Microbes grow in this container while a magnet turns the stirrer through its floor. The user must see the culture and read its volume. Heights are measured down from the plane on which the lid seals.

- Culture: 350 to 900 ml, plus 86 ml displaced by probes and stirrer; at least 25 mm for foam under the lid, which reaches 2.6 mm in
- Lid: an O-ring bears on the top face between 98.5 and 107 mm across
- Clamp ring: 113.6 mm inside; it pulls upward, through a soft cushion, on a shoulder 8 mm down
- Heater: a hollow block grips the outside, which may measure 95 to 97 mm
- Magnet rotor: its underside runs 185.6 mm down and needs 3 mm of clearance; the steel deck lies at 193.6 mm
- Pressure up to 0.15 bar; steam at 121 °C
- 600 a year, too few for a costly mould

Borosilicate glass keeps the culture in view and stands the autoclave. At 600 a year the vessel is formed from tube on a glass lathe, which needs no mould.

With a 3 mm wall the bore is 90 mm. There 986 ml stand 155 mm high and leave 31 mm for foam.

The floor has to fit between rotor and deck. At 3 mm thick and 192 mm overall, it leaves 3.4 mm under the rotor and 1.6 mm over the deck. At 0.15 bar it sees 1.24 x 0.015 x (45/3)² = 4.2 MPa. A 2 mm floor would see 9.4, above the 7 MPa usually allowed for this glass.

The floor's corner has radii of 8 mm outside and 5 inside, so the wall stays even round it. The flange is 112 mm across and 8 mm thick, ground flat for the O-ring, with a 3 mm radius where it meets the wall. A scale runs from 200 to 900 ml of culture. Marks that count the empty bore would read up to 86 ml too high: with probes and stirrer in, 900 ml of culture stands at 986 ml. So each mark sits higher by what is displaced below it: the 200 ml mark by 35 ml, most of it the rotor's, or 5.5 mm, and the 900 ml mark by 86,000 / 6,362 = 13.5 mm. The volumes displaced are worked out from the sizes of the immersed parts; measured water in a fitted vessel has yet to confirm them. Without its two 12 mm probes, a vessel holds up to 26 ml more than the scale says. The scale has no mark for 1,000 ml, which would stand over 170 mm high and leave less than 16 mm for foam.

The part in build123d (millimetres):

```python
"""Vessel. Heights run up from the underside of the floor; the plane on which the lid seals is at 192."""

from math import pi
from build123d import *

BORE, GLASS, VESSEL_H, RIM_D, RIM_H, MARKS_ML = 90, 3, 192, 112, 8, range(200, 901, 100)
DISPLACED_ML = 35, 43, 48, 54, 62, 68, 74, 86  # by probes and stirrer, below each mark
GLASS_R = BORE / 2 + GLASS
CUT = Mode.SUBTRACT


def section(*points):
    """Half section of a round piece, as (radius, height) or (radius, height, corner radius)."""
    face = Face(Wire.make_polygon([(p[0], 0, p[1]) for p in points]))
    for r, z, corner in (p for p in points if len(p) == 3):
        face = face.fillet_2d(corner, [face.vertices().sort_by_distance((r, 0, z))[0]])
    return face


def vessel_lines():
    under = VESSEL_H - RIM_H
    return ([(0, 0), (GLASS_R, 0, 8), (GLASS_R, under, 3), (RIM_D / 2, under, 1.5), (RIM_D / 2, VESSEL_H)],
            [(0, GLASS), (BORE / 2, GLASS, 5), (BORE / 2, VESSEL_H)])


def graduated(outer, inner, marks_ml):
    """Glassware with a tick on its front at each volume."""
    r, (bore, floor) = outer[1][0], inner[1][:2]
    with BuildPart() as glass:
        revolve(section(*outer, *inner[::-1]))
        for ml in marks_ml:
            z = floor + ml * 1000 / (pi * bore ** 2)
            tick = section((r - 0.15, z - 0.4), (r + 1, z - 0.4), (r + 1, z + 0.4), (r - 0.15, z + 0.4))
            revolve(tick.rotate(Axis.Z, -105), revolution_arc=20, mode=CUT)
    return glass.part


result = graduated(*vessel_lines(), [ml + displaced for ml, displaced in zip(MARKS_ML, DISPLACED_ML)])
```
